- A ball collector's roller has 20 discs, 294 mm across, 45 mm apart, with 6 mm rims. They pinch golf balls of 42.67 mm between them.
- When the machine reverses, balls rise at the roller's front. This part must push them out onto the grass ahead.
- Datum: the roller's axis. The roller floats 25 mm up and down, and its hubs are 100 mm across.
- Support: the flat underside of a flange, 13 mm above the axis, from 171 to 198 mm ahead. Four M6 threads lie 188 mm ahead, at ±135 and ±315 mm from the middle.
- A jammed ball presses with up to 15 N on one tip.
- Wet grass and grit. Yearly need: 300.

Balls have to be pushed out from their inner side, so something must reach into all 19 gaps. One sheet with 19 fingers does that without any joints.

A ball on the ground sits between 104 and 147 mm from the axis. The tips reach in to 77 mm, behind it. With the roller at its lowest they still pass the hubs by 13 mm. Fingers 20 mm wide leave 9.5 mm to the rims on each side.

The comb is laser-cut from 3 mm aluminium and folded once behind the fingers, which slope at 30° so that balls slide out forwards. Each finger is 118 mm long, and 15 N at its tip gives 15 × 118 / (20 × 3² / 6) = 59 MPa, well under yield. The slots between the fingers end round. The screw holes are slots too, with 2 mm of play each way to centre the fingers between the discs.

CAD program (CadQuery, mm):

```python
"""Front comb. When the discs turn backward, these fingers push the rising balls out again, onto the grass ahead.

The origin lies on the floor, 390 mm behind the roller's axis and 147 mm below it; -y points ahead, and z up."""

from math import atan2, cos, hypot, sin, tan
import cadquery as cq

SHEET_T = 3
M6_HOLE = 6.6
WALL_Z = 160
FINGER_W = 20
FRONT_COMB, FRONT_COMB_WEB, FRONT_COMB_Y, FRONT_COMB_SCREWS = [(-447, 95), (-561, WALL_Z), (-590, WALL_Z)], 13, -578, (-315, -135, 135, 315)
DISC_PITCH = 45
GROUPS = 5
GROUP_DISCS = 4

bend_radius = SHEET_T + 1
count, gap = GROUPS * GROUP_DISCS - 1, DISC_PITCH - FINGER_W
width = (count - 1) * DISC_PITCH + FINGER_W
tip, bend, end = FRONT_COMB
finger_long = hypot(bend[0] - tip[0], bend[1] - tip[1])
slope = atan2(bend[1] - tip[1], tip[0] - bend[0])

# the points run along the upper face, and the metal lies below them
under_tip = (tip[0] - SHEET_T * sin(slope), tip[1] - SHEET_T * cos(slope))
under_bend = (bend[0] - SHEET_T * tan(slope / 2), bend[1] - SHEET_T)
under_end = (end[0], end[1] - SHEET_T)

comb = (
    cq.Workplane("YZ", origin=(-width / 2, 0, 0))
    .polyline([tip, bend, end, under_end, under_bend, under_tip])
    .close()
    .extrude(width)
)
comb = comb.edges(cq.selectors.NearestToPointSelector((0, *bend))).fillet(bend_radius + SHEET_T)
comb = comb.edges(cq.selectors.NearestToPointSelector((0, *under_bend))).fillet(bend_radius)

# the gaps between the fingers
finger_plane = cq.Plane(origin=(0, *tip), xDir=(1, 0, 0), normal=(0, -sin(slope), -cos(slope)))
gaps = (
    cq.Workplane(finger_plane)
    .workplane(offset=-6)
    .rarray(DISC_PITCH, 1, count - 1, 1)
    .slot2D(2 * (finger_long - FRONT_COMB_WEB), gap, 90)
    .extrude(12)
)
comb = comb.cut(gaps)

# the outside corners of the blank: the fingertips and the two ends of the flange
comb = (
    comb.edges()
    .filter(lambda e: abs(e.Length() - SHEET_T) < 1e-4 and (e.Center().y > tip[0] - 2 or e.Center().y < end[0] + 1))
    .fillet(6)
)

screw_slots = (
    cq.Workplane("XY", origin=(0, FRONT_COMB_Y, WALL_Z - SHEET_T - 4))
    .pushPoints([(x, 0) for x in FRONT_COMB_SCREWS])
    .slot2D(M6_HOLE + 4, M6_HOLE)  # to centre the fingers
    .extrude(8)
)

result = comb.cut(screw_slots)
```
